Needed: the pivot on which an aircraft's arm folds, 80 a year.

The pivot stands upright through a fork 92 mm high, with two ears 17.8 mm thick bored to 16 mm. Between them lies the arm's tongue, 56 mm thick, with a bronze bush of 16.035 mm bore. An M12 lock nut, 14.4 mm high, on a 2.5 mm washer holds the pivot from below. A spanner has to hold it from above, where there is room for a 14 mm radius round the axis, and more on the outer side. Below the fork the space is free.

The arm turns 60° by hand. In flight it is locked, and its rotors lift 1500 N at 850 mm from the joint. A second pin takes half of that moment. Tightening the nut must seat it on the fork, not on the pivot. It stays outdoors.

Half of the moment is 0.64 kN m. With the ears' centres 74 mm apart, each ear pushes with 8.6 kN. Taking the tongue's pressure at its two centroids, 18.4 mm inside those points, the pin bends with at most 158 N m. On a 16 mm shank that is 158,000 / 402 = 390 MPa, more than mild steel stands. So the pin is turned from 42CrMo4 and hardened.

Its shank is ground, and measures 15.97 mm over its plating, a close running fit in the bush and a smooth face for the bronze.

Bare 42CrMo4 rusts outdoors, and would pit and seize in the bush. So the pin is zinc plated all over, 8 µm thick, and greased when it is fitted; the shank is ground to 15.954 mm before plating, which brings it to 15.97 mm. It is tempered to 32 HRC, at which it yields only at about twice the 390 MPa and plating doesn't make it brittle.

The shank is 91.8 mm long, 0.2 mm less than the fork's height, so the washer bears on the ear and never on the shank's end. The M12 thread is 19 mm long and passes the nut by about 2 mm. A 2.5 mm relief behind it lets the nut run up fully.

The head is 24 mm across and 7 mm high, with two flats 19 mm apart for the spanner. The flats stop 2 mm above the ear, which leaves a full round collar to bear on it.

The part in CadQuery (millimetres):

```python
"""Hinge pin."""

import cadquery as cq

SIDES = (-1, 1)  # left, right
LEAD_IN = 0.5
FORK_H = 92
PIN_D = 16

PIN_HEAD, PIN_R, PIN_THREAD, PIN_FLATS = (24, 7), PIN_D / 2 - 0.015, 19, 19  # the shank's radius is over 0.008 of zinc
PIN_GRIP = FORK_H - 0.2
PIN_RELIEF = (9.6, 2.5)  # behind the M12 thread
PIN_PROFILE = [
    (5, -PIN_GRIP - PIN_THREAD),
    (6, 1 - PIN_GRIP - PIN_THREAD),
    (6, -PIN_GRIP - PIN_RELIEF[1]),
    (PIN_RELIEF[0] / 2, -PIN_GRIP - PIN_RELIEF[1]),
    (PIN_RELIEF[0] / 2, -PIN_GRIP),
    (PIN_R - LEAD_IN, -PIN_GRIP),
    (PIN_R, LEAD_IN - PIN_GRIP),
    (PIN_R, 0),
    (PIN_HEAD[0] / 2, 0),
    (PIN_HEAD[0] / 2, PIN_HEAD[1]),
]

pin = (
    cq.Workplane("XZ")
    .polyline([(0, PIN_PROFILE[0][1]), *PIN_PROFILE, (0, PIN_HEAD[1])])
    .close()
    .revolve(360, (0, 0), (0, 1))
)
flats = (
    cq.Workplane("XY", origin=(0, 0, 2))
    .pushPoints([(0, side * (PIN_FLATS + 10) / 2) for side in SIDES])
    .rect(PIN_HEAD[0], 10)
    .extrude(PIN_HEAD[1])
)

result = pin.cut(flats)
```
